The tilting link of a robot's wrist swings ±120° between two cheeks 64 mm apart. Datum is the wrist centre; x runs forward along the tool axis.

Left: a reducer turns it. Its output face is 23 mm from the centre, with a 20 mm spigot, seven M5 holes at 45° steps on 42 mm and a 4 mm dowel at 17 mm in the forward gap. Its 56 mm case begins 1 mm further out.

Right: a fixed 25 mm journal reaches in to 19 mm. It needs a 25 × 37 × 7 bearing and a 5 mm wide seal.

Front: a second reducer bears at x = 29, with a 34 mm pilot and M3 holes at 45° steps on 55 mm, none on the left. Beside it, 26 mm to the left of the centre and 25.5 mm below, an M5 screw enters the same face and keeps the gripper's rotary feed-through from turning. Small mitre gears, 21.4 mm across, mesh in the middle in grease.

Peak tilt torque is 100 N m, with 20 kg at x = 65. 1,200 a year.

Everything happens inside a block 62 mm wide, which leaves 1 mm beside each cheek. So little metal remains between the rooms that I choose ductile iron, for stiffness and strong small threads, and accept its weight at this size. It is sand-cast and machined from five sides.

The left side is cut back 8 mm so that the reducer sinks into the housing and the cheek beside it can stay thin. Seven M5 share the torque: 100 / 0.021 / 7 = 680 N each. The dowel takes the eighth place.

The reducer's own bearing locates the housing. The right side only floats on its ball bearing, so the two do not fight. Behind that bearing a 33.5 mm way leaves a shoulder for its outer ring and, with a 26 mm bore from the front, makes room for the mitre gears. The front reducer has seven M3, since an eighth would break into the left recess. A plug underneath serves for grease.

The model, in CadQuery:

```python
"""Tilt housing."""

import math
import cadquery as cq

DRAFT, STOCK, LEAD_IN = 1.5, 3, 0.5
BEARING_FIT = 0.01
PITCH = {3: 0.5, 5: 0.8, 10: 1}
DRILL_POINT, MARK_POINT, TAP_RUN_OUT = 140, 118, 2.5  # degrees; pitches drilled below a thread
BEARINGS = {"6805": (25, 37, 7, 28.8)}  # bore, outside, width, inner ring


def polar(radius, angle, centre=(0, 0)):
    return centre[0] + radius * math.cos(math.radians(angle)), centre[1] + radius * math.sin(math.radians(angle))


def bolt_circle(d, count, first=0, centre=(0, 0)):
    return [polar(d / 2, first + 360 * k / count, centre) for k in range(count)]


def outline(work, circles):
    """A band stretched round circles (u, v, r), listed counter-clockwise as it touches them."""
    leave = []
    for c, after in zip(circles, circles[1:] + circles[:1]):
        way = math.degrees(math.atan2(after[1] - c[1], after[0] - c[0]))
        leave.append(way - math.degrees(math.acos((c[2] - after[2]) / math.dist(c[:2], after[:2]))))
    for k, (c, a, b) in enumerate(zip(circles, leave[-1:] + leave[:-1], leave)):
        b = a + (b - a) % 360
        start, middle, end = [polar(c[2], angle, c) for angle in (a, (a + b) / 2, b)]
        work = work.lineTo(*start) if k else work.moveTo(*start)
        work = work.threePointArc(middle, end)
    return work.close()


def point_depth(r, angle=DRILL_POINT):
    return r / math.tan(math.radians(angle / 2))


def bore(d, depth, rise=0):
    return [(d / 2, rise), (d / 2, -depth), (0, -depth)]


def seat(d, depth):
    r = d / 2
    return [(r + LEAD_IN, 0), (r, -LEAD_IN), (r, -depth), (0, -depth)]


def tap(d, depth):
    r, pitch = d / 2, PITCH[d]
    core, deep = round(d - pitch + 0.01, 1) / 2, depth + TAP_RUN_OUT * pitch
    return [(r, 0), (r, -depth), (core, -depth), (core, -deep), (0, -deep - point_depth(core))]


def ream(d, depth):
    r = d / 2
    core, deep = r - 0.1, depth + 1
    return [(r + LEAD_IN, 0), (r, -LEAD_IN), (r, -depth), (core, -depth), (core, -deep), (0, -deep - point_depth(core))]


def mark(d, depth, rise):
    r = d / 2
    return [(r, rise), (r, -depth), (0, -depth - point_depth(r, MARK_POINT))]


def cutters(work, side, points=((0, 0),)):
    """What the holes take away: half section (r, z), mouths at the points, seams turned clear of the part's edges."""
    tool = (
        cq.Workplane("XZ")
        .polyline([(0, side[0][1])] + side)
        .close()
        .revolve(360, (0, 0, 0), (0, 1, 0))
        .rotate((0, 0, 0), (0, 0, 1), 23)
        .val()
    )
    return work.pushPoints(list(points)).eachpoint(lambda place: tool.moved(place), True)


WAVE_6_X = 29
WAVE_6_CIRCLE = 55
WAVE_6_PILOT = 34
WAVE_SCREWS = 8
SLOT_HALF = 32
BEND_PILOT = 56
BEND_FACE = 23
BEND_SPIGOT = 20
BEND_SCREWS = bolt_circle(42, 8)[1:]
BEND_DOWEL = [(17, 0)]
TILT_HALF, TILT_SEAL = SLOT_HALF - 1, 5
TILT_BEARING_Y = TILT_HALF - TILT_SEAL - BEARINGS["6805"][2]
TILT_SIDE = [(-3.2, 0, 31), (WAVE_6_X - 2, -27, 4.5), (WAVE_6_X - 2, 27, 4.5)]
TURN_SCREWS = bolt_circle(WAVE_6_CIRCLE, WAVE_SCREWS)[1:]
TORQUE_ROD = (26, -25.5)  # it keeps the gripper's rotary feed-through from turning


def tilt_housing_casting():
    half = outline(cq.Workplane("XZ"), TILT_SIDE).extrude(TILT_HALF + 2, taper=DRAFT)
    return half.faces("<Y").edges().fillet(3).mirror("XZ", union=True)


body = tilt_housing_casting()

# left, right and front faces
body = body.intersect(cq.Workplane("XY").box(80, 2 * TILT_HALF, 80).translate((WAVE_6_X - 40, 0, 0)))

# reducer face
REDUCER_ROOM = [
    (WAVE_6_X - 4, 0, 9),
    (0, 0, BEND_PILOT / 2 + 0.5),
    (-16, 0, 38),
    (0, 0, BEND_PILOT / 2 + 0.5),
]
body = body.cut(
    outline(cq.Workplane("XZ", origin=(0, TILT_HALF, 0)), REDUCER_ROOM).extrude(TILT_HALF - BEND_FACE)
)

# reducer pilot, screws and dowel
reducer = cq.Workplane(cq.Plane((0, BEND_FACE, 0), (1, 0, 0), (0, 1, 0)))
body = body.cut(cutters(reducer, seat(BEND_SPIGOT, 4)))
body = body.cut(cutters(reducer, tap(5, 11.5), BEND_SCREWS))
body = body.cut(cutters(reducer, ream(4, 4.5), BEND_DOWEL))

# bearing seat and trunnion way
body = body.cut(
    cutters(cq.Workplane("XZ", origin=(0, -TILT_HALF, 0)), seat(37 - BEARING_FIT, TILT_HALF - TILT_BEARING_Y))
)
body = body.cut(cutters(cq.Workplane("XZ", origin=(0, -TILT_BEARING_Y, 0)), bore(33.5, TILT_BEARING_Y)))

# seat and port for a DIN 908 M10 x 1 plug
oil = cq.Workplane(cq.Plane((3, -5, -30), (1, 0, 0), (0, 0, -1)))
body = body.cut(cutters(oil, bore(17, 0, 2)))
body = body.cut(cutters(oil, tap(10, 16 + 2)))

# zero marks: dimples that line up with those on the next links when their axes stand at 0
body = body.cut(
    cutters(
        cq.Workplane("XY", origin=(0, 0, 30.5)),
        mark(3, 1, 2),
        [(0, 5 - TILT_HALF), (WAVE_6_X - 14, 0)],
    )
)

# mitre room, case pilot, case screws and torque rod
front = cq.Workplane("YZ", origin=(WAVE_6_X, 0, 0))
body = body.cut(cutters(front, bore(26, WAVE_6_X)))
body = body.cut(cutters(front, seat(WAVE_6_PILOT, 4.5)))
body = body.cut(cutters(front, tap(3, 7), TURN_SCREWS))
body = body.cut(cutters(front, tap(5, 9), [TORQUE_ROD]))

result = body
```
